- Closes the outer end of a wrist joint: it centres a fork arm on the joint's reducer, keeps the oil in and holds the end bearing of the input shaft.
- Datum: joint axis; z = 0 is the floor of a 120 mm recess in the aluminium fork arm.
- Fork arm: a 62 mm bore from z = 0 down to −13. Below it the reducer's output has a 62 mm recess down to −18.
- Ten M8 screws, grade 10.9, on a 96 circle pass through the fork arm into the reducer. They carry up to 700 Nm by friction.
- Bearing: 12 × 28 × 8, from z = −17 to −9. The shaft must not rise, but needs a little end float. Its tip reaches −6.
- The shaft runs at up to 4,000 rpm in oil.
- 200 a year.

A spigot ground to 61.98 mm runs 17 mm deep, through the fork arm and 4 mm into the reducer, so one diameter lines up both. An O-ring groove at z = −6 seals it in the fork's bore.

The bearing seat opens at the spigot's lower end and is 8.2 mm deep, which gives the shaft 0.2 mm of float before the floor stops it rising. A 24 mm pocket above leaves 2 mm over the shaft's tip.

The flange is 119 mm across and 5 mm thick, under all ten screw heads. At 27 kN each a head presses with about 390 MPa, too much for aluminium, so the plug is C45 and spreads that load over the fork arm without washers. The middle of the outer face is raised 5 mm. Everything is round, so the plug is turned from both ends, and then grooved and drilled.

CAD program (FreeCAD, mm):

```python
"""Centring plug. Here z = 0 is the flange's face under the screw heads, 5 mm above the brief's datum, the floor of the recess."""

import math
import FreeCAD as App
import Part
from FreeCAD import Vector

CLEAR = {3: 3.4, 4: 4.5, 5: 5.5, 6: 6.6, 8: 9, 10: 11, 12: 13.5, 16: 17.5, 20: 22}
SQUEEZED = 0.76
GROOVE_W = {1.5: 2, 2: 2.6, 3: 3.7}
CLOSE = 0.02


def polar(r, angle):
    return r * math.cos(math.radians(angle)), r * math.sin(math.radians(angle))


def ring(d, count, z=0, start=0):
    return [Vector(*polar(d / 2, start + k * 360 / count), z) for k in range(count)]


WRIST = dict(out_pcd=96, pilot=62, out_m=8)  # A5
FORK_BODY = dict(flange=18, gap=(-70, 97), top=115, plug_seat=120, plug_t=5)
THRUST_FLOAT = 0.2
RING_AT = dict(plug=-11)  # O-rings: z on their spigots
BEARINGS = {"6001": (12, 28, 8)}  # all sealed on both sides
PLUG_FOOT = FORK_BODY["gap"][1] - 4
PLUG_BEARING = PLUG_FOOT + BEARINGS["6001"][2]  # top of the bearing in the centring plug, which holds the A5 input shaft down


def turned(profile):
    """A solid of revolution about z through (r, z)."""
    points = [Vector(r, 0, z) for r, z in profile]
    face = Part.Face(Part.makePolygon(points + points[:1]))
    return face.revolve(Vector(0, 0, 0), Vector(0, 0, 1), 360)


def ring_groove(d, r, z, cord=1.5):
    """Part of a profile, upward: the groove for an O-ring on a spigot of radius r that goes into the bore d."""
    root, half = d / 2 - SQUEEZED * cord, GROOVE_W[cord] / 2
    return [(r, z - half), (root, z - half), (root, z + half), (r, z + half)]


def clearance_holes(m, grip, spots):
    return [Part.makeCylinder(CLEAR[m] / 2, grip + 2, p - Vector(0, 0, grip + 1)) for p in spots]


def centring_plug_profile():
    """Centres the fork's arm on the A5 reducer, closes its oil room and carries the input shaft's upper bearing; the fork screws hold its flange."""
    f, r = FORK_BODY, (WRIST["pilot"] - CLOSE) / 2
    low, rim = PLUG_FOOT - f["top"], f["plug_seat"] / 2 - 0.5
    seat, floor = BEARINGS["6001"][1] / 2, PLUG_BEARING + THRUST_FLOAT - f["top"]
    return [(0, floor + 5), (12, floor + 5), (12, floor), (seat, floor), (seat, low + 0.5), (seat + 0.5, low),
            (r - 1, low), (r, low + 1), *ring_groove(WRIST["pilot"], r, RING_AT["plug"]), (r, -f["plug_t"]), (rim, -f["plug_t"]),
            (rim, -0.5), (rim - 0.5, 0), (35, 0), (35, 3), (33, 5), (0, 5)]


plug = turned(centring_plug_profile())
plug = plug.cut(clearance_holes(WRIST["out_m"], FORK_BODY["flange"], ring(WRIST["out_pcd"], 10)))

result = plug
Part.show(result)
```
